A door lever is pushed onto a tubular spindle and must stay there under a 300 N pull, yet come off when a pin presses this catch in; 400,000 are needed a year, for damp rooms. Measured from the spindle's axis, the tube's wall runs from 7.7 to 8.9 mm and has two facing slots, 1.8 mm high, one 40° wide and the other 80°; the lever's bore lies at 9.3 mm, with a window 5.6 mm wide and 2.25 mm high outside the narrow slot and a groove out to 10.3 mm outside the wide one. The catch has to draw back flush with the tube and stay in it when the lever is off, while a 4.4 x 1.6 mm bar turns on the axis through it and a leaf spring 0.3 mm thick, with a tongue 4.8 mm wide and an eye 2.6 x 1.8 mm, pushes it toward the window.

The catch is a flat slide, so it can be blanked from 1.5 mm C45, hardened to 45 HRC, plated and baked. That thickness leaves 0.15 mm above and below in the slots.

Its 5 mm nose reaches 10.4 mm from the axis, 1.1 mm past the lever's bore. Under 300 N it shears at 300 / 7.5 = 40 MPa. A stroke of 1.5 mm brings it flush with the tube at 8.9 mm.

Behind the nose the body widens to 9.6 mm. It goes in through the wide slot, and its shoulders stop against the wall beside the narrow one, so it can't fall out. The rounded tail moves out to 10.2 mm, inside the lever's groove.

The window is 10.2 x 5.9 mm. The bar's corners sweep a 4.7 mm circle and still clear the small tooth, on which the spring's eye hooks, when the catch is pressed in.

The model, in CadQuery:

```python
"""Lever catch."""

from math import sqrt
import cadquery as cq

HUB_BORE = 18
SPINDLE_PLAY = 0.1  # on each side, between the spindle and the hub, in whose bore it turns
SPINDLE_R = HUB_BORE / 2 - SPINDLE_PLAY
SPINDLE_T = 1.2
CATCH_T = 1.5
CATCH_HALF = 4.8
NOSE_X = 10.4
NOSE_HALF = 2.5
TAIL_X = -8.7
WINDOW_X = 5.1
WINDOW_HALF = 2.95
TOOTH_L = 0.8
TOOTH_W = 2.2
SPINDLE_BORE = SPINDLE_R - SPINDLE_T


def mirrored(half):
    """A whole outline from its half above the x axis."""
    return half + [(x, -y, *r) for x, y, *r in reversed(half) if y]


def rounded(corners):
    """A plate of the catch's thickness from corners (x, y, radius)."""
    plate = cq.Workplane("XY").polyline([c[:2] for c in corners]).close().extrude(CATCH_T)
    for x, y, r in corners:
        plate = plate.edges(cq.selectors.NearestToPointSelector((x, y, CATCH_T / 2))).fillet(r)
    return plate


SHOULDER = [(sqrt(SPINDLE_BORE**2 - y**2), y, r) for y, r in ((NOSE_HALF, 0.3), (CATCH_HALF, 0.5))]
CATCH_OUTLINE = mirrored([(NOSE_X, 1, 1.5), (NOSE_X - 0.3, NOSE_HALF, 0.75), *SHOULDER, (TAIL_X, CATCH_HALF, CATCH_HALF - 0.1)])
CATCH_WINDOW = mirrored([(WINDOW_X - TOOTH_L, TOOTH_W / 2, 0.4), (WINDOW_X, TOOTH_W / 2, 0.2), (WINDOW_X, WINDOW_HALF, 0.5), (-WINDOW_X, WINDOW_HALF, 2.8)])

catch = rounded(CATCH_OUTLINE).cut(rounded(CATCH_WINDOW))

result = catch
```
